Between a transfer cart's two main beams, just ahead of the drive wheels, we need a cross member. Datum: cart centre line and floor.

It joins the beams' inner faces at y ±640, where they reach from z 390 to 540, and the deck's underside at z 540. Wheel pads, top at z 390, run under its ends from y 559 outward. Three deck ribs, 20 mm thick and 100 deep, must run through unbroken at y 0 and ±315.

Two gearbox necks, 176 mm in diameter, pass below at y ±410, z 201. Next to them are motor flanges of 250 mm on the same axes. Both drives are lifted in from below.

Each wheel stands 40 mm outside its beam's middle, so a 72 kN wheel load twists the beam by 2.9 kN m; your member resists that. 100 a year.

The job is to stop both main beams from twisting, so I want a deep plate wherever the drives leave room. It is one piece of 20 mm S235, laser-cut.

At the ends it is 150 mm deep and sits on the wheel pads. Between the motors there is free height, so the middle drops to z 280 and is 260 mm deep over a width of 440. The sloping sides stay about 75 mm clear of the motor flange circles, and the drives can rise past them.

The deck ribs pass through slots 21 mm wide and 100 deep, half a millimetre free on each side. The outer slots are the weak places, with 50 mm of plate left below them. There the strip works against the deck, 130 mm above: 2.9 kN m/0.13 m = 22 kN, on 1,000 mm², or 22 MPa.

The model, in CadQuery:

```python
"""Drive cross beam, drawn lying flat: x is the cart's y, y is the height above the floor (the cart's z), and the thickness runs along the cart."""

import cadquery as cq

DECK_T = 10
DECK_Z = 550
UNDER = DECK_Z - DECK_T
WEB_T, PAD_T = 20, 25
BEAM_IN = 640
PAD_Z = 365
PAD_TOP = PAD_Z + PAD_T
KEEL_Z, KEEL_Y = 280, (220, 300)  # the drive cross beam hangs down between the motors
RIB_H = 100
RIB_T = 20
RIB_PITCH = 315
RIB_Y = (-RIB_PITCH, 0, RIB_PITCH)
FIT_UP = 0.5


def mirrored(half):
    """A whole outline from its half at positive x."""
    return [*half, *[(-x, y) for x, y in reversed(half) if x]]


beam = (
    cq.Workplane("XY")
    .polyline(mirrored([(KEEL_Y[0], KEEL_Z), (KEEL_Y[1], PAD_TOP), (BEAM_IN, PAD_TOP), (BEAM_IN, UNDER)]))
    .close()
    .extrude(WEB_T)
)
slots = (
    cq.Workplane("XY")
    .pushPoints([(y, UNDER) for y in RIB_Y])
    .rect(RIB_T + 2 * FIT_UP, 2 * RIB_H)
    .extrude(WEB_T)
)

result = beam.cut(slots)
```
